At each corner of a printing cell's base, this part joins two 90 mm square tubes from below and takes a levelling caster with an M12 stem 11.5 mm long and a bearing face 58 mm across; the caster's wheel and foot stand 34 mm off the stem, on opposite sides. Measured from the crossing of the tubes' centre lines, with the tubes running toward -x and -y, the tubes have M10 threads at (-135, ±22), (-80, ±22) and (-25, 22), and at the same points with x and y exchanged; the stem stands at (-36, -36), and the tubes' outer faces lie at +45. The cell weighs up to 700 kg and may rock on two casters, which puts 3.4 kN on one; 160 are needed a year.

One flat plate does both jobs: it ties the mitred corner and holds the caster. It is laser-cut from S235, 200 mm square, and its outer edges stop 5 mm inside the tubes' faces, so nothing sticks out at ankle height.

The thickness comes from the stem. At 12 mm the M12 thread runs right through with nearly seven turns, and the 11.5 mm stem ends 0.5 mm short of the tube above, so it tightens on its face and not on its tip. The 3.4 kN passes as pressure from the caster's face through the plate into the tubes. When the wheel or the foot bears it alone, it acts 34 mm off the stem, 5 mm beyond the edge of the face, so the thread also keeps the caster from tipping over that edge: it pulls with at least 3.4 x 5 / 29 = 0.6 kN. Even three times that is only 21 N/mm² on the stem's 84 mm², but the caster must be screwed up tight.

Ten 11 mm holes take the M10 bolts. The nearest is 46 mm from the stem, so its head clears the 58 mm face. The inner corner has a radius of 30 mm, the other three 12 mm.

The part in build123d (millimetres):

```python
"""Caster plate."""

import math
from dataclasses import dataclass
from build123d import *

PITCH = {2: 0.4, 2.5: 0.45, 3: 0.5, 4: 0.7, 5: 0.8, 6: 1, 8: 1.25, 10: 1.5, 12: 1.75, 20: 2.5}
CLEAR = {2: 2.4, 2.5: 2.9, 3: 3.4, 4: 4.5, 5: 5.5, 6: 6.6, 8: 9, 10: 11, 12: 13.5, 20: 22}
CASTER_T = 12
BOLT, GAUGE = 10, 22  # frame bolts, and their distance from a tube's centre line
CORNER_LEG, CORNER_OUT = 160, 40
CORNER_ROW = [(-135, GAUGE), (-135, -GAUGE), (-80, GAUGE), (-80, -GAUGE), (-25, GAUGE)]  # along a beam from the corner, and outward
CASTER_AT = (-36, -36)
CASTER_STEM = 12


def under(z, x=0, y=0):
    """A face that looks along -z; its own y runs against the piece's."""
    return Plane((x, y, z), x_dir=(1, 0, 0), z_dir=(0, 0, -1))


def flipped(points):
    """Points of the xy plane, as an under() face counts them."""
    return [(x, -y) for x, y in points]


def spun(profile, on=Plane.XY):
    """A solid of revolution from (diameter, z) corners."""
    outline = Wire.make_polygon([(d / 2, 0, z) for d, z in profile])
    return Solid.revolve(Face(outline), 360, Axis.Z).transform_shape(on.reverse_transform)


@dataclass
class Drilling:
    """Holes of diameter d: plain, reamed, flat-bottomed, or tapped "thread" deep. "sink" is a countersink's diameter; "above" is metal over the face."""

    name: str
    on: Plane
    points: list
    d: float
    depth: float
    thread: float = 0
    ream: bool = False
    flat: bool = False
    sink: float = 0
    above: float = 0
    fine: float = 0  # the pitch, if it isn't the coarse one

    @property
    def pitch(self):
        return self.fine or PITCH[self.d]

    @property
    def drill(self):
        return round(self.d - self.pitch, 2) if self.thread else (round(self.d - 0.2, 1) if self.d <= 13 else self.d - 0.25) if self.ream else self.d

    @property
    def point(self):
        return 0 if self.flat else self.drill / 2 * math.tan(math.radians(31))

    def solids(self, stock=0):
        sized = self.thread or (self.depth - 1 if self.ream else self.depth)
        mouth = [(self.sink, self.above), (self.sink, 0), (self.d, (self.d - self.sink) / 2)] if self.sink else [(self.d, self.above)]
        wall = [(0, self.above), *mouth, (self.d, -sized), (self.drill, -sized), (self.drill, -self.depth), (0, -self.depth - self.point)]
        return [spun(list(dict.fromkeys(wall)), Plane(self.on.from_local_coords(p), x_dir=self.on.x_dir, z_dir=self.on.z_dir)) for p in self.points]


def tapped(name, on, points, m, thread, through=False, fine=0):
    """Threads "thread" deep with three pitches of drilled hole under them, or right through a wall of that thickness."""
    pitch = fine or PITCH[m]
    return Drilling(name, on, points, m, round(thread + (2 * through + 3) * pitch, 1), thread=thread + 2 * pitch * through, fine=fine)


def machined(blank, cuts):
    """The blank with its machined features, one after the other."""
    with BuildPart() as piece:
        add(blank)
        for cut in cuts:
            add(cut.solids(), mode=Mode.SUBTRACT)
    return piece.part


CORNER_HOLES = CORNER_ROW + [(v, u) for u, v in CORNER_ROW]


def plate(outline, radius, thickness, holes, windows=(), cuts=()):
    """A laser-cut plate on z = 0. outline: corners; radius: one for all, or one each; holes: {diameter: points}."""
    with BuildPart() as piece:
        with BuildSketch() as flat:
            Polygon(*outline, align=None)
            for corner, r in zip(outline, radius if isinstance(radius, tuple) else [radius] * len(outline)):
                if r:
                    fillet(flat.vertices().sort_by_distance(corner)[0], r)
            for window in windows:
                shape = Face(Wire.make_polygon(window))
                add(shape.fillet_2d(2, shape.vertices()), mode=Mode.SUBTRACT)
            for d, points in holes.items():
                with Locations(*points):
                    Circle(d / 2, mode=Mode.SUBTRACT)
        extrude(amount=thickness, dir=(0, 0, 1))
    return machined(piece.part, cuts)


def oblong(x0, x1, y0, y1):
    return [(x0, y0), (x1, y0), (x1, y1), (x0, y1)]


CASTER_PLATE_CUTS = [tapped("caster stem", under(0), flipped([CASTER_AT]), CASTER_STEM, CASTER_T, through=True)]
thickness = CASTER_T
cuts = CASTER_PLATE_CUTS

result = plate(oblong(-CORNER_LEG, CORNER_OUT, -CORNER_LEG, CORNER_OUT), (30, 12, 12, 12), thickness, {CLEAR[BOLT]: CORNER_HOLES}, cuts=cuts)
```
